Every tool on this robot arm bolts to this part, which also houses the tool's electronics. Datum: centre of the tool face; Z points back into the arm, X to the locating pin.

- Tool face to ISO 9409-1-50-4-M6: four M6 on a 50 mm circle at 45°, 6 mm pin hole on the same circle, 31.5 mm recess, 63 mm register.
- Wrist joint: shoulder at Z = 48, 80 mm across; an 84 mm housing turns 0.5 mm beyond it. Its 74.9 mm spigot reaches in 11 mm and steps to 73.9 mm after 5.8 mm for an O-ring. Eight radial M3 threads 4 mm in, first at 22.5°; 3 mm key pin at +X, 3 mm in. An 8 mm band for an 81 mm collar covers them.
- Inside: a 62 mm round circuit board, cut straight at X = −22 to leave room for the socket, on two M3 studs, 5 mm long, at Y = ±24.
- An M8 panel socket points to −X at Z = 22.
- Peak load: 35 N m bending, 54 N m twist.
- IP54, tools often changed; 2,000 a year.

The tool face has to run true to the joint's bore, and nearly every surface is round. I turn it from 6061-T6 bar, then mill the key slot and socket seat and drill in a jig. Anodising protects a face on which tools are changed often.

Between tool face and electronics lies a 14 mm floor. The M6 threads are 8 mm deep and their drill goes 11 mm at full width and 1.5 mm more with its point, so 1.5 mm stays closed and no water enters past a tool's screws. Under the 31.5 mm recess, 6 mm deep, 8 mm remains. At 54 N m each M6 has to hold 54 / (4 x 0.025) = 540 N by friction.

The cavity is 71 mm across, which clears the board's round edge by 4.5 mm. The joint's mouth is bored 75 mm, then 74 mm for the O-ring, clear of the screw holes. A 13 mm flat gives the socket's nut an even seat on the round side. A shallow groove runs round the outside.

CAD program (build123d, mm):

```python
"""Tool flange. Z = 0 is where the wrist's axes cross, 105 mm behind the tool face; Z and X point as in the brief."""

from functools import cache
from math import pi, radians, tan
from types import SimpleNamespace
from build123d import *

FLANGE_OFFSET = 105
LEAD_IN = 0.5
PLAY = 0.02
PITCH = {3: 0.5, 4: 0.7, 5: 0.8, 6: 1, 8: 1.25}
CLEARANCE = {3: 3.4, 4: 4.5, 6: 6.6, 8: 9, 10: 11}
SUNK_HEAD = 2.24  # ISO 10642, in diameters
DOWEL_DEPTH = 7
ISO_THREAD = 8
SUNK = 0.2  # countersunk heads lie this far under the face
SEAM_GAP = 0.5
RING_WALL = 1.5
RIM_COLLAR = 2
RIM_SEAL = 3
SPIGOT_NOSE = 3
SEAM_GROOVE = 1.2
SEAM_STEP, SEAL_RAMP = 0.5, 30  # the O-ring has a smaller bore of its own, so it passes the screw holes and the key slot untouched
RAMP_LENGTH = SEAM_STEP / tan(radians(SEAL_RAMP))
CAP_EDGE_LAND = 0.4
KEY_WAY = 3.2
KEY_SLOT = 5
SPRING_ROOM = 2.4
DIAPHRAGM_GAP, DIAPHRAGM_MARGIN = 1, 1  # the front plate clamps only the flexspline's rim, and leaves its diaphragm room to flex
CARRIER_TOP = 20.5
BOARD_PILLAR = 6
PILLAR_STUD = 5
BOARD = 1.6
ENCODER_RING, ENCODER_GAP, TRACK_SPACING = 2, 1.4, 3.6  # the gap holds the 0.9 mm reader and 0.5 mm of air
RING_HUB = 5
TUBE_BEARING = 4
NOSE_RELIEF = 1.5
NOSE_HUB_WALL = 2


def reader_radius(pole_pairs, pole):
    """A nonius reader lies midway between the master track, whose poles must have its own width, and the track inside it."""
    return pole_pairs * pole / pi - TRACK_SPACING / 2


class Joint(SimpleNamespace):
    """One size of joint. Z runs from the output to the cap, X along the branch; they cross at the origin."""

    __hash__ = object.__hash__

    def __init__(j, **sizes):
        super().__init__(**sizes)
        j.seat = j.ring / 2 - j.output
        j.face = j.seat + SEAM_GAP
        j.neck, j.mouth = j.branch - j.ring / 2, j.branch + j.ring / 2
        j.collar_r = j.end_r - RING_WALL
        j.spigot, j.seam_land, j.seam_seal_at = j.ring + SPIGOT_NOSE, j.ring - 2, j.ring + 0.3
        j.seam_seal_r = j.spigot_r - SEAM_STEP
        j.seam_groove_r = j.seam_seal_r - SEAM_GROOVE
        j.slope = tan(radians(j.cap_slant))
        lean = j.slope * tan(radians(j.cap_taper))
        j.rim_r = j.belly_r / (1 + lean)
        j.rim_x = j.rim_r - j.belly_r
        j.rim_low, j.rim_high = j.cap_seam - j.slope * j.belly_r, j.cap_seam + j.slope * (j.rim_x + j.rim_r)
        j.lip_r = j.rim_r - j.cap_wall - CAP_EDGE_LAND
        j.gear_face = j.seat + j.flange
        j.rim_seal_z, j.rim_seal_r = j.face + RIM_COLLAR, j.skirt_r - RIM_SEAL
        j.brim = j.gear_face + j.gear_length
        j.pad = j.brim + j.plate
        j.plate_hub_r, j.relief_r, j.relief_z = j.bearing_r + 3, j.spline_r + DIAPHRAGM_MARGIN, j.brim + DIAPHRAGM_GAP
        j.gear_thread = j.shelf + 2
        j.nose_end = j.gear_face + 1
        j.stub_end = j.gear_face - j.nose_seal_w
        j.tube_shoulder = j.stub_end - NOSE_RELIEF
        j.tube_start, j.nose_hub_r = j.tube_shoulder - j.flange, j.nose_seal_r + NOSE_HUB_WALL
        j.cam_from = j.gear_face + 4
        j.cam_to = j.cam_from + j.cam
        j.front_bearing = j.pad + 2 - j.bearing_w
        j.spring_z = j.front_bearing - SPRING_ROOM
        j.seal_z = j.spring_z - 0.5 - j.seal_w
        j.stack_from = j.pad + 5 + j.end_turns
        j.stack_to = j.stack_from + j.stack
        j.rear_bearing = j.stack_to + j.rear_gap
        j.deck = j.rear_bearing + j.bearing_w + 3
        j.brake_top = j.deck + j.brake
        j.carrier_top = j.deck + CARRIER_TOP
        j.board_z = j.carrier_top + BOARD_PILLAR
        j.board_top = j.board_z + BOARD
        j.motor_ring_z, j.output_ring_z = j.board_z - ENCODER_GAP - ENCODER_RING, j.board_top + ENCODER_GAP
        j.motor_reader_r, j.output_reader_r = reader_radius(*j.motor_poles), reader_radius(*j.output_poles)
        j.ring_round_bearing = j.motor_track[0] > j.tube_bearing_r
        j.hub_z, j.hub_top = j.brake_top + 1, j.motor_ring_z + ENCODER_RING * j.ring_round_bearing
        j.tail_end = j.hub_top - TUBE_BEARING - 0.5
        j.tube_end = j.output_ring_z + ENCODER_RING + RING_HUB
        j.passage_r = j.bearing_r - 2
        j.lead_x = 4.5 - j.stator_r
        j.lead_slot = (j.lead_x - 9, j.lead_x - 3)


SMALL = Joint(
    name="Small", end_r=42, belly_r=42.5, output=61, branch=55, ring=8,
    cap_top=76, cap_seam=30, cap_slant=30, cap_taper=1.5, cap_wall=2, cap_edge=3, cap_tuck=3, dish_r=28, dish=1.5, cap_pillar=30,
    spigot_r=37.5, spigot_bore_r=32.5, seam_screws=8, screw=3, flange=5, flange_r=40, skirt_r=40.5, shelf=5.5,
    gear_size=17, gear_r=40, gear_length=27, outer_ring=16, gear_circle_r=37, gear_screws=12, spline_r=30, output_circle_r=27,
    output_screws=16, cup_r=21, cam=8, output_oring=45, brim_oring=64, seam_oring=71,
    plate=4, journal_r=10, bearing_r=16, bearing_w=7, seal_r=13, seal_w=4, nose_r=8.5, flat=7.8, clip_r=8.1, clip_w=1,
    stub_r=7.5, nose_seal_r=10.5, nose_seal_w=3,
    shaft_bore_r=6.5, rotor_seat_r=11.25, rotor_r=16, stator_r=25, stack=14, end_turns=4, rear_gap=5,
    brake=13, brake_r=27, pillar_r=23, carrier_bore_r=17, hub_r=13.5,
    motor_track=(8, 15), motor_poles=(32, 1.28), output_track_r=15, output_poles=(32, 1.28),
    tube_r=6.25, tube_seat_r=6, tube_bore_r=5, tube_bearing_r=9, board_r=35.5, notch_x=27.5, notch_w=13, tie_r=18,
    gear_screw_length=25, output_screw_length=10, seam_screw_length=8, rated=24, peak=54,
)
ISO_R, ISO_CIRCLE_R, ISO_RECESS_R, ISO_RECESS, ISO_PIN, ISO_STEP = 31.5, 25, 15.75, 6, 6, 7
TOOL_FLOOR, TOOL_SOCKET_Z, TOOL_SOCKET_SEAT, TOOL_SOCKET_FLAT = -91, -83, SMALL.end_r - 0.8, 13
TOOL_SEAM, TOOL_SEAM_DEPTH = (-85.5, -84.5), 0.4
TOOL_PILLARS = [(0, 24), (0, -24)]
UP, DOWN = (Align.CENTER, Align.CENTER, Align.MIN), (Align.CENTER, Align.CENTER, Align.MAX)
CUT = Mode.SUBTRACT
FLIP = Rot(180, 0, 0)


def outline(points, plane=Plane.XY, radius=0):
    with BuildSketch(plane) as sketch:
        with BuildLine():
            Polyline(*points, close=True)
        make_face()
        if radius:
            fillet(sketch.vertices(), radius)
    return sketch.sketch


def profile(*points):
    """A section of (radius, z) points, to revolve about Z."""
    return outline(points, Plane.XZ)


def band(inner_r, outer_r, z0, z1):
    return profile((inner_r, z0), (outer_r, z0), (outer_r, z1), (inner_r, z1))


def spaced(count):
    return [(k + 0.5) * 360 / count for k in range(count)]


def circle_of(radius, angles, z=0):
    return [Rot(0, 0, a) * Pos(radius, 0, z) for a in angles]


def radial(radius, angles, z):
    """Places on a cylinder, with their Z pointing outward."""
    return [place * Rot(0, 90, 0) for place in circle_of(radius, angles, z)]


def seam_screw_places(j):
    """Round a mouth whose end face is z = 0."""
    return radial(j.collar_r - SUNK, spaced(j.seam_screws), -j.ring / 2)


def tap_drill_depth(d, depth):
    return depth + 3 * PITCH[d]


@cache
def tapped(d, depth):
    """A blind thread below z = 0, with its tapping hole."""
    with BuildPart() as hole:
        Cylinder(d / 2, depth, align=DOWN)
        Cylinder((d - PITCH[d]) / 2, tap_drill_depth(d, depth), align=DOWN)
    return hole.part


@cache
def countersunk(d, depth):
    """The hole for a countersunk screw whose head ends at z = 0."""
    head_r, hole_r = SUNK_HEAD * d / 2, CLEARANCE[d] / 2
    with BuildPart() as hole:
        revolve(profile((0, 1.5 * SUNK), (head_r + 1.5 * SUNK, 1.5 * SUNK), (hole_r, hole_r - head_r), (hole_r, -depth), (0, -depth)), Axis.Z)
    return hole.part


@cache
def mouth_cuts(j):
    """Bore, screw holes and key slot of a mouth whose end face is z = 0."""
    with BuildPart() as cuts:
        revolve(profile((0, 3), (j.end_r, 3), (j.end_r, 0), (j.spigot_r + LEAD_IN, 0), (j.spigot_r, -LEAD_IN), (j.spigot_r, -j.seam_land),
                        (j.seam_seal_r, -j.seam_land - RAMP_LENGTH), (j.seam_seal_r, -j.spigot - 1), (0, -j.spigot - 1)), Axis.Z)
        with Locations(*seam_screw_places(j)):
            add(countersunk(j.screw, 6))
        with Locations((j.collar_r - 2, 0)):
            Box(8, KEY_WAY, KEY_SLOT, align=DOWN)
    return cuts.part


TOOL_SOCKET_PLACE = radial(TOOL_SOCKET_SEAT, [180], TOOL_SOCKET_Z)[0]

j, face = SMALL, -FLANGE_OFFSET
neck, step, register_r = j.seat - j.ring, face + ISO_STEP, ISO_R - PLAY / 2
with BuildPart() as flange:
    revolve(profile((0, face + ISO_RECESS), (ISO_RECESS_R, face + ISO_RECESS), (ISO_RECESS_R, face + LEAD_IN), (ISO_RECESS_R + LEAD_IN, face),
                    (register_r - LEAD_IN, face), (register_r, face + LEAD_IN), (register_r, step), (j.end_r - 1.5, step), (j.end_r, step + 1.5), (j.end_r, neck),
                    (j.collar_r, neck), (j.collar_r, j.seat), (j.spigot_r - 2, j.seat), (j.spigot_r - 2, TOOL_FLOOR), (0, TOOL_FLOOR)), Axis.Z)
    revolve(band(j.end_r - TOOL_SEAM_DEPTH, j.end_r + 1, *TOOL_SEAM), Axis.Z, mode=CUT)
    with Locations((0, 0, j.seat)):
        add(mouth_cuts(j), mode=CUT)
    with Locations(*[place * FLIP for place in circle_of(ISO_CIRCLE_R, spaced(4), face)]):
        add(tapped(6, ISO_THREAD), mode=CUT)
    with Locations((ISO_CIRCLE_R, 0, face)):
        Cylinder(ISO_PIN / 2, DOWEL_DEPTH + 0.5, align=UP, mode=CUT)
    with Locations(*[(x, y, TOOL_FLOOR) for x, y in TOOL_PILLARS]):
        add(tapped(3, PILLAR_STUD + 1), mode=CUT)
    with Locations(TOOL_SOCKET_PLACE):
        Cylinder(TOOL_SOCKET_FLAT / 2, 2, align=UP, mode=CUT)
        Cylinder(4, 8, align=DOWN, mode=CUT)

result = flange.part
```
